- Pressure-proof body of an underwater laser, good for 4,000 m: 40.2 MPa outside, air inside.
- Caps at both ends: spigots for a 132 mm bore, 22 long, each with two O-rings; six M4 screws on a 141 circle.
- Inside: a metal bed carries the laser on the front cap. It reaches 224 back from the spigot's end, and the rear cap's connector and leads need about 30 more. Its two cheeks lie 65.75 from the axis and must stay free at depth. Grease in the gap takes the heat to the wall.
- Outside: two plastic saddles, bore 150 and 20 wide, centred 102 and 202 behind the front end. The tube must not slide in them.
- Sea water; handled on deck.
- One a year.

I start from the bore, 132, and ask what wall bears 40.2 MPa. With 9 mm the hoop stress at the bore is 2 × 40.2 × 75² / (75² − 66²) = 356 MPa. Aluminium 6061 yields at about 275; grade 5 titanium stands more than 800 and doesn't pit in sea water.

The bore closes by about 0.17 in radius at full depth. The bed has 0.25, so it stays free, yet the grease film stays thin.

The tube is turned, 300 long: two 22 spigots, the 224 bed and 32 for the connector and leads. Each bore end has a slim lead-in, so the O-rings enter uncut. The M4 threads are 12 deep in the end faces, with 2.5 of wall either side. They lie where the caps' spigots back the wall.

Between the saddles I leave a land 154 across and 79 long. With half a millimetre at each end, it stops the tube from sliding either way and needs no hole in the wall. Its two rims stand 2 proud, and left square they would be sharp enough to cut a hand on deck. Both have a 0.5 chamfer, which leaves 1.5 of flat shoulder to bear on the saddles.

The part in CadQuery (millimetres):

```python
"""Laser tube. Its front end lies at z = 0 and its rear end at -300; LASER_SADDLE_Z is counted from a point 48 ahead of the front end."""

import cadquery as cq

PLATE_T = 20
PORT = 12.7
LASER_R = 75
LASER_BORE_R = 66
LASER_L = 300
LASER_CAP_T = 22
RETAINER_L = 26
LASER_TUBE_Z = -RETAINER_L - LASER_CAP_T
LASER_SADDLE_Z = [-150, -250]
LASER_LAND_R = 77  # a raised land between the two saddles keeps the tube from sliding
PITCH = {3: 0.5, 4: 0.7, 5: 0.8, 6: 1, 8: 1.25, 10: 1.5, 12: 1.75, PORT: 1.27}
TAP_DRILL = {3: 2.5, 4: 3.3, 5: 4.2, 6: 5, 8: 6.8, 10: 8.5, 12: 10.2, PORT: 11.5}
SIDES = (1, -1)  # signs for the fore and the aft saddle


def drill(body, z, d, depth):
    """Drill the bolt circle of one end; a negative depth goes down from z."""
    holes = (
        cq.Workplane("XY", origin=(0, 0, z))
        .polarArray((LASER_R + LASER_BORE_R) / 2, 0, 360, 6)
        .circle(d / 2)
        .extrude(depth)
    )
    return body.cut(holes)


def tap(body, z, size, depth, direction):
    body = drill(body, z, size, direction * depth)
    return drill(body, z, TAP_DRILL[size], direction * (depth + 2 * PITCH[size]))


fore, aft = (z - LASER_TUBE_Z - s * (PLATE_T / 2 + 0.5) for s, z in zip(SIDES, LASER_SADDLE_Z))

tube = (
    cq.Workplane("XZ")
    .polyline([
        (LASER_BORE_R + 0.8, 0),
        (LASER_BORE_R, -2.2),
        (LASER_BORE_R, 2.2 - LASER_L),
        (LASER_BORE_R + 0.8, -LASER_L),
        (LASER_R - 0.5, -LASER_L),
        (LASER_R, 0.5 - LASER_L),
        # chamfered rims, for the hands on deck
        (LASER_R, aft),
        (LASER_LAND_R - 0.5, aft),
        (LASER_LAND_R, aft + 0.5),
        (LASER_LAND_R, fore - 0.5),
        (LASER_LAND_R - 0.5, fore),
        (LASER_R, fore),
        (LASER_R, -0.5),
        (LASER_R - 0.5, 0),
    ])
    .close()
    .revolve(360, (0, 0, 0), (0, 1, 0))
)

screw = 4
tube = tap(tube, 0, screw, 3 * screw, -1)
tube = tap(tube, -LASER_L, screw, 3 * screw, 1)

result = tube
```
